On a pluggable fibre module, this handle swings about 90 degrees forward and down to release the latch, then takes a 12.5 N pull. From its pivot axis, the nose's front face is 1.9 mm ahead and its top 8.2 mm up; the nose is 13.5 mm wide, and two fibre plugs, whose ports span 11.0 mm, must pass through the shut handle. The pivot seats are 0.96 mm slots, 2.9 to 4.6 mm either side of centre. Below them a slider 3.2 mm wide, with a 1.0 mm cross slot, must be driven 2.8 mm to the rear against 20 N, with at most 12 N at the finger. Shut, a soft 1.5 mm sleeve, 11 mm long on the grip, must snap behind a middle ear, 3.3 mm wide, that is 9.0 mm above the axis and ends 1.15 mm behind it. The outer ears, which lie under the handle's arms, are 8.7 mm above the axis. Open, the handle rests on heels 0.45 mm behind the axis. The yearly number is 200,000.

One spring-hard 304 wire can be pivot, crank, handle and snap spring together. A diameter of 0.8 mm runs freely in the 0.96 mm seats, and a CNC former makes every bend at one 0.8 mm radius.

Both ends are cranks of 2.0 mm throw that meet in the slider's slot. They start 36 degrees ahead of plumb and swing 92 degrees, which moves the slider 2.8 mm. With the grip 9.45 mm from the axis, 20 N there needs 20 x 2.0 / 9.45 = 4.2 N at the finger.

Each arm first steps 2.55 mm forward, to pass in front of the nose, then rises 9.3 mm and turns back over the top. The sleeve lands behind the ear after springing 0.3 mm over it. The arms are 12.6 mm apart on centres, so 11.8 mm is clear between them, which leaves the plugs free.

Taken as a bar loaded at mid-span, the grip sees 12.5 x 12.6 / 4 = 39 N·mm, or 780 MPa, of 1500 MPa yield.

CAD program (FreeCAD, mm):

```python
"""Bail."""

from math import cos, radians, sin, tan
import FreeCAD as App
import Part
from FreeCAD import Vector

WIRE, WIRE_R, BAIL_Y = 0.8, 0.8, 6.3
STEP, ARM, LEAN, GRIP_X = 2.55, 9.3, 0.33, 1.7
THROW, CRANK_ANGLE, CRANK_Y = 2.0, -36, (0.1, 2.3)  # both ends are cranks, which lean forward of plumb


def both_sides(left):
    """The corners of one half, followed by their mirror images about x."""
    return left + [(x, -y, z) for x, y, z in reversed(left)]


def bail_corners():
    """The wire's centre line, from one crank, through the grip, to the other."""
    x, z = THROW * sin(radians(CRANK_ANGLE)), -THROW * cos(radians(CRANK_ANGLE))
    left = [(x, CRANK_Y[0], z), (x, CRANK_Y[1], z), (0, CRANK_Y[1], 0), (0, BAIL_Y, 0), (-STEP, BAIL_Y, 0), (LEAN - STEP, BAIL_Y, ARM), (GRIP_X, BAIL_Y, ARM)]
    return [Vector(*p) for p in both_sides(left)]


def rounded_path(corners, radius):
    """A wire of straight lines through the corners, with an arc at each bend."""
    edges = []
    start = corners[0]
    for before, corner, after in zip(corners, corners[1:], corners[2:]):
        back = (before - corner).normalize()
        ahead = (after - corner).normalize()
        half = back.getAngle(ahead) / 2
        inward = (back + ahead).normalize()
        arc_start = corner + back * (radius / tan(half))
        arc_middle = corner + inward * (radius / sin(half) - radius)
        arc_end = corner + ahead * (radius / tan(half))
        edges.append(Part.LineSegment(start, arc_start).toShape())
        edges.append(Part.Arc(arc_start, arc_middle, arc_end).toShape())
        start = arc_end
    edges.append(Part.LineSegment(start, corners[-1]).toShape())
    return Part.Wire(edges)


path = rounded_path(bail_corners(), WIRE_R)
profile = Part.Wire([Part.Circle(bail_corners()[0], Vector(0, 1, 0), WIRE / 2).toShape()])
bail = path.makePipeShell([profile], True, False)

result = bail
Part.show(result)
```
